Design the body of the electronics box inside a remote-controlled tracked vehicle. It is shaken all day and gets dust and hose water.

Datum: centre of the floor's underside; x lengthwise, y across, z up. Everything is fitted from above.
- Four rubber mounts below, M8 screws, at x ±165, y ±120.
- Circuit board on six M3 studs, 6 mm long, at x -120 and -24, y -99, 0 and 99.
- Two modules, 75 mm high, on M5 screws at x 19 and 151: one pair at y -30, one at y 65.
- The ends, at x ±200, are separate welded plates 4.8 mm thick and 150 mm high. They carry cable glands in rows 29, 64 and 99 mm up.
- A flat lid with a foam gasket closes the top on M5 screws.

The space allows 450 x 400 x 200 mm. Twelve a year.

The ends are separate plates, so the body can be one strip of sheet folded to a trough with two outward rims. That needs four bends and no corner welds.

I use S355 of 4.8 mm. It is thicker than a cabinet needs, but it takes threads: M5 gets nearly one diameter and M3 one and a half, so board and modules screw straight into the floor with no loose nuts underneath. The mounts have 9 mm clearance holes.

Outside, the trough is 300 mm wide and 150 mm high, level with the ends. The highest gland row is at 99 mm, which leaves cables room to bend below the lid. The body is 390.5 mm long, so with both end plates the box measures 400 mm.

The rims reach 32 mm outward, to 364 mm overall. They give the gasket a wide land, and they put the lid's six M5 threads outside the box's walls, where a leaking screw can't wet the electronics.

Laser cutting makes all holes before folding.

CAD program (build123d, mm):

```python
"""Control box. The origin is the brief's datum, but here x runs across, y up and z lengthwise: the brief's y, z and x."""

import math
from build123d import *

T3 = 3.04
T5 = 4.76
T6 = 6.35
T10 = 9.53
T13 = 12.7
BEND_R = {T3: 6, T5: 10, T6: 15, T10: 25, T13: 40}  # inside radius on the brake
CLEAR = {3: 3.2, 5: 5.5, 6: 6.6, 8: 9, 10: 11, 12: 13.5, 16: 17.5, 20: 22}  # clearance holes


def polar(radius, angle, centre=(0, 0)):
    return (centre[0] + radius * math.cos(math.radians(angle)), centre[1] + radius * math.sin(math.radians(angle)))


def heading(a, b):
    return math.degrees(math.atan2(b[1] - a[1], b[0] - a[0]))


def grid(xs, ys):
    return [(x, y) for x in xs for y in ys]


def four(along, across, centre=(0, 0)):
    return grid((centre[0] - along / 2, centre[0] + along / 2), (centre[1] - across / 2, centre[1] + across / 2))


def tan(angle):
    return math.tan(math.radians(angle))


BOX_L = 400
BOX_W = 300
BOX_H = 150
BOX_RIM = BOX_W / 2 + 32
BOX_FOLD = [(-BOX_RIM, BOX_H - T5), (-BOX_W / 2, BOX_H - T5), (-BOX_W / 2, 0), (BOX_W / 2, 0), (BOX_W / 2, BOX_H - T5), (BOX_RIM, BOX_H - T5)]
BOX_MOUNTS, BOX_SCREWS = four(330, 240), grid((-175, 0, 175), (11 - BOX_RIM, BOX_RIM - 11))
BOARD_X = -72
BOARD_HOLES = grid((-48, 48), (-99, 0, 99))
MODULE_X = 85
CONTROLLER_Y = -30
RADIO_Y = 65
MODULE_SCREWS = [(-66, 0), (66, 0)]


def moved(spots, by):
    return [(x + by[0], y + by[1]) for x, y in spots]


def turn_at(a, p, b):
    """Degrees to the left at p, on the way from a to b."""
    return (heading(p, b) - heading(a, p) + 180) % 360 - 180


def corner(a, p, b):
    """The point p, or start, middle and end of the arc that rounds it with its third number."""
    if len(p) < 3 or not p[2]:
        return [tuple(p[:2])]
    turn = turn_at(a, p, b)
    left, back = math.copysign(90, turn), p[2] * tan(abs(turn) / 2)
    start = polar(-back, heading(a, p), p)
    return [start, polar(p[2], heading(a, p) - left + turn / 2, polar(p[2], heading(a, p) + left, start)), polar(back, heading(p, b), p)]


def outline(points, on=Plane.XY):
    """A sketch through corners (x, y) or (x, y, radius)."""
    corners = [corner(points[k - 1], p, points[(k + 1) % len(points)]) for k, p in enumerate(points)]
    with BuildSketch(on) as sketch:
        with BuildLine():
            for here, after in zip(corners, corners[1:] + corners[:1]):
                if len(here) == 3:
                    ThreePointArc(*here)
                if math.dist(here[-1], after[0]) > 1e-6:
                    Line(here[-1], after[0])
        make_face()
    return sketch.sketch


def strip(points, t, on=Plane.XY):
    """The section of a bent sheet: the points run along one face, the metal lies to their left, a third number is the inside radius."""
    near, far = [points[0]], [polar(t, heading(*points[:2]) + 90, points[0])]
    for a, p, b in zip(points, points[1:], points[2:]):
        turn, radius = turn_at(a, p, b), p[2] if len(p) > 2 else BEND_R[t]
        near.append((*p[:2], radius + t * (turn > 0)))
        far.append((*polar(t / math.cos(math.radians(turn / 2)), heading(a, p) + 90 + turn / 2, p), radius + t * (turn < 0)))
    return outline([*near, points[-1], polar(t, heading(*points[-2:]) + 90, points[-1]), *far[::-1]], on)


def circles(d, spots=((0, 0),), on=Plane.XY, bore=0):
    with BuildSketch(on) as sketch:
        with Locations(*spots):
            Circle(d / 2)
            if bore:
                Circle(bore / 2, mode=Mode.SUBTRACT)
    return sketch.sketch


def lengthwise(y):
    """The plane at y, with x and z as its coordinates; it faces -y."""
    return Plane.XZ.offset(-y)


def drill(d, spots, depth, on=Plane.XY):
    extrude(circles(d, spots, on), amount=depth, mode=Mode.SUBTRACT)


with BuildPart() as piece:
    extrude(strip(BOX_FOLD, T5), amount=BOX_L / 2 - T5, both=True)
    modules = [p for y in (CONTROLLER_Y, RADIO_Y) for p in moved(MODULE_SCREWS, (MODULE_X, y))]
    for d, spots in ((CLEAR[8], BOX_MOUNTS), (3, moved(BOARD_HOLES, (BOARD_X, 0))), (5, modules)):
        drill(d, [(y, x) for x, y in spots], -T5, Plane.XZ)
    drill(5, [(y, x) for x, y in BOX_SCREWS], T5, lengthwise(BOX_H))

result = piece.part
```
